Cables and air tubes follow a dispensing robot's carriage in an energy chain behind its beam. They need a floor to lie on and a cover from behind. Make 200 a year.

Datum: machine centre, front face and bench (x, y, z in mm).

- Columns: inner faces at x = ±360, backs at y = 620 with their covers, tops at z = 432.
- Beam: underside at z = 311, y 547 to 576; M4 threads at x ±100 and ±300, y 567.
- Chain: 27 wide about y = 590, z 311 to 421. Its fixed end has M3 holes at x −21 and −9.
- Lines rise at the left column between y = 579 and 608.
- The X motor reaches back to y = 610.
- The moving unit passes above z = 433, back to y = 600.
- Load: chain and lines, under 2 kg.

The load is small and the length large, so this is a folded channel of 1.2 mm DC01, laser-cut and powder-coated.

The floor runs from y = 560 to 620. Its front edge goes under the beam and takes four M4 screws; behind that the chain lies flat, its end held by two M3 screws.

The back wall stands at y = 620, flush with the columns and clear of the motor. It rises to z = 432, level with their tops, and hides chain and motor.

A 17 mm lip at the top stiffens the wall's free edge. It ends at y = 603, 3 mm behind the moving unit.

The trough is 719.2 mm long, 0.4 mm short of each column. A rounded notch at its left end, as wide as the rising bundle, keeps the sheet's edge off the leads.

The model, in OpenSCAD:

```openscad
// Chain trough.

$fn = 96;

CLEAR_M3 = 3.4;
CLEAR_M4 = 4.5;
PLAY = 0.4;  // between a folded sheet and what it lies in
COVER_T = 1.2;
INNER = 360;  // half the room between the columns
COLUMN_Y = 520;
COLUMN_D = 99;
COLUMN_COVER_T = 1;
TOP_Z = 432;
DUCT_Y = [579, 608];
TROUGH_NOTCH = 8;
BEAM_H = 122;
BEAM_Z = TOP_Z - BEAM_H / 2;
BEAM_HALF = BEAM_H / 2 - 1;
TROUGH_SCREWS_X = [-300, -100, 100, 300];
TROUGH_SCREW_Y = 567;
TROUGH_LIP_Y = 603;
CHAIN_Y = 590;
LINK_SCREWS_X = [-21, -9];
TROUGH_Z = BEAM_Z - BEAM_HALF;
COLUMN_BACK = COLUMN_Y + COLUMN_D;

low = TROUGH_Z - COVER_T;
rear = COLUMN_BACK + COLUMN_COVER_T;
bend_r = COVER_T;  // inside radius of the folds
eps = 0.01;

function arc(centre, r, start, end, steps = $fn / 4) =
    [for (i = [0 : steps])
        let (a = start + (end - start) * i / steps)
        centre + r * [cos(a), sin(a)]];

// The section of the folded sheet, drawn in (y, z).
module section() {
    outer_r = bend_r + COVER_T;
    bottom = [rear - outer_r, low + outer_r];
    top = [rear - outer_r, TOP_Z - outer_r];
    polygon(concat(
        [[TROUGH_SCREW_Y - 7, low]],
        arc(bottom, outer_r, -90, 0),
        arc(top, outer_r, 0, 90),
        [[TROUGH_LIP_Y, TOP_Z], [TROUGH_LIP_Y, TOP_Z - COVER_T]],
        arc(top, bend_r, 90, 0),
        arc(bottom, bend_r, 0, -90),
        [[TROUGH_SCREW_Y - 7, low + COVER_T]]
    ));
}

// A round-cornered opening through the floor.
module window(x, y, w, h, r) {
    translate([x, y, low - eps])
        linear_extrude(COVER_T + 2 * eps)
            offset(r = r) offset(delta = -r)
                square([w, h], center = true);
}

// Holes through the floor.
module drilled(xs, y, d) {
    for (x = xs)
        translate([x, y, low - eps])
            cylinder(d = d, h = COVER_T + 2 * eps);
}

difference() {
    translate([PLAY - INNER, 0, 0])
        rotate([90, 0, 90])
            linear_extrude(2 * (INNER - PLAY))
                section();
    window(-INNER, (DUCT_Y[0] + DUCT_Y[1]) / 2, 2 * TROUGH_NOTCH, DUCT_Y[1] - DUCT_Y[0], 3);  // keeps its edge off the leads
    drilled(TROUGH_SCREWS_X, TROUGH_SCREW_Y, CLEAR_M4);
    drilled(LINK_SCREWS_X, CHAIN_Y, CLEAR_M3);
}
```
